A toy robot's head holds its battery cells between a base and a cover. The left ear must lock those two together, so that a child can't reach the cells without a tool (EN IEC 62115).

- Base and cover each form half of a round boss on the head's side, 23.6 mm across and standing 2.8 mm out from the ear's seating plane.
- A screw boss in the base, 5 mm across, lies 20 mm behind the round boss's centre. Its face is 1 mm below the seating plane.
- Tapping screw: 2.3 × 8 mm, head 4.4 mm across and 1.9 mm high. It mustn't stand proud.
- Moulding gate marks may stand slightly proud at the centre of the round boss.
- The ear comes off for each change of cells.
- Quantity: 100,000 a year.

A cap over both half bosses stops them from parting, so the ear itself becomes the lock. It is injection moulded in ABS.

The cap is 27 mm across with a 23.8 mm bore, which leaves a 1.6 mm wall. The 0.2 mm of play lets it come off for new cells, and a bevel at the mouth gathers the two halves as it goes on. The bore is 2.9 mm deep, so the boss doesn't bottom. A shallow recess in its floor clears the gate marks.

Since the cap slides freely, the screw has to keep it on. A lug reaches back 20 mm to it, and a 1 mm foot beneath the lug stands on the base's screw boss. The head sits on 1.4 mm of plastic in a 4.8 mm hole and ends 0.1 mm below the lug's face. That leaves 6.6 mm of the screw's length in the base.

The lug alone is too weak to keep the cells from a child. A 90 N pull at the ear's middle, as in the tension test of EN 71-1, acts 17.2 mm from the foot's edge: 1,548 N mm on a section of 7 × 2.4 mm gives 230 MPa, while ABS yields at about 40 MPa, which is a pull of only 16 N. So the front of the bore has a lip just inside the bevel, 6 mm wide, 1 mm thick and 0.8 mm proud, with a slot through the cap's face above it to free the mould. The ear hooks on at the front and swings down to its screw; the boss measures 23.77 mm from corner to corner, which the bore just clears. The screw carries about 33 N of the 90 N; 6.5 mm away, at the cap's rim, that puts 32 MPa on the lug. The lip takes the other 57 N, about 0.45 mm from its root, which is 26 MPa.

The lip needs a notch in the front of the boss, half in the base and half in the cover, and without it the ear doesn't go on. It is asked of their designer: 6.4 mm wide, 1 mm deep, and from 0.2 to 1.5 mm above the seating plane. Its floor is flat, like the lip's edge, so that each half draws from its mould toward the seam.

The part in build123d (millimetres):

```python
"""Ear left."""

import math
from build123d import *

def polar(radius, angle, about=(0, 0)):
    return about[0] + radius * math.cos(math.radians(angle)), about[1] + radius * math.sin(math.radians(angle))


def bearing(a, b):
    return math.degrees(math.atan2(b[1] - a[1], b[0] - a[0]))


DRAFT = 1
PLAY = 0.2
LEAD = 0.3
CLEAR = 2.6
EAR_D = 27
EAR_BOSS = 23.6
EAR_H = 4.6
LUG_R, LUG_D, LUG_T, LUG_FOOT, LUG_FLOOR = 20, 7, 2.4, 1, 1.4
LOCK_D = 5
LIP_W, LIP_T, LIP_PROUD = 6, 1, 0.8  # the lip hooks into a notch in the front of the boss


def disc(at, d):
    return Sketch([Face(Wire.make_circle(d / 2, Plane(origin=(*at, 0))))])


def patch(points, r=0):
    with BuildSketch() as sketch:
        area = sum(a[0] * b[1] - a[1] * b[0] for a, b in zip(points, [*points[1:], points[0]]))
        Polygon(*(points if area > 0 else points[::-1]), align=None)
        if r:
            fillet(sketch.vertices(), r)
    return sketch.sketch


def strip(a, b, width):
    with BuildSketch() as sketch:
        with Locations(Location(((a[0] + b[0]) / 2, (a[1] + b[1]) / 2), bearing(a, b))):
            SlotCenterToCenter(math.dist(a, b), width)
    return sketch.sketch


def prism(outline, z0, z1, lean=DRAFT):
    """The outline at z0, drawn to z1; it narrows on the way by the draft."""
    solids = []
    for face in outline.faces():
        solid = Solid.extrude(Pos(Z=z0) * face, (0, 0, z1 - z0))
        walls = [f for f in solid.faces() if abs(f.normal_at().Z) < 0.5]
        solids.append(solid.draft(walls, Plane((0, 0, z0), z_dir=(0, 0, z1 - z0)), lean) if lean else solid)
    return Part(solids)


def pad(outline, z0, z1, lean=DRAFT):
    add(prism(outline, z0, z1, lean))


def pocket(outline, z0, z1, lean=DRAFT):
    add(prism(outline, z0, z1, lean), mode=Mode.SUBTRACT)


def hole(at, d, z0, z1):
    pocket(disc(at, d), z0, z1, 0)


def top_edges(solid):
    return solid.faces().sort_by(Axis.Z)[-1].outer_wire().edges()


lug, seat = (LUG_R, 0), LUG_FLOOR - LUG_FOOT
edge = LIP_PROUD - (EAR_BOSS + PLAY) / 2
lip = patch([(edge - 1.4, -LIP_W / 2), (edge, -LIP_W / 2), (edge, LIP_W / 2), (edge - 1.4, LIP_W / 2)])  # rooted in the cap's wall
cup = prism(disc((0, 0), EAR_D), 0, EAR_H)
with BuildPart() as ear:
    add(cup.solid().chamfer(1.2, None, top_edges(cup)))
    pad(patch([polar(12, 75), (10, 13), (16, 8), polar(12, 5)], 1), 0, EAR_H - 1.5)
    pad(strip((12, 0), lug, LUG_D), 0, LUG_T, 0)
    pad(disc(lug, LOCK_D + 0.6), 0, -LUG_FOOT, 0)
    hole((0, 0), EAR_BOSS + PLAY, 0, EAR_H - 1.7)
    pocket(disc((0, 0), EAR_BOSS + PLAY + 2 * LEAD), 0, LEAD + 0.1, 45)
    hole((0, 0), 7, EAR_H - 1.7, EAR_H - 1.4)  # room for the head's gate marks
    hole((0, 0), 20, EAR_H, EAR_H - 0.4)
    pad(lip, LEAD + 0.1, LEAD + 0.1 + LIP_T, 0)
    pocket(disc((0, 0), EAR_BOSS + PLAY) & lip, EAR_H, EAR_H - 1.7, 0)  # slot: the mould reaches the lip's top through it
    hole(lug, 4.8, LUG_T, seat)
    hole(lug, CLEAR, seat, -LUG_FOOT)
    pocket(patch([(9.8, 11), (13.6, 8), (10.8, 8.4)]), EAR_H - 1.5, EAR_H - 2, 0)  # arrow

result = ear.part
```
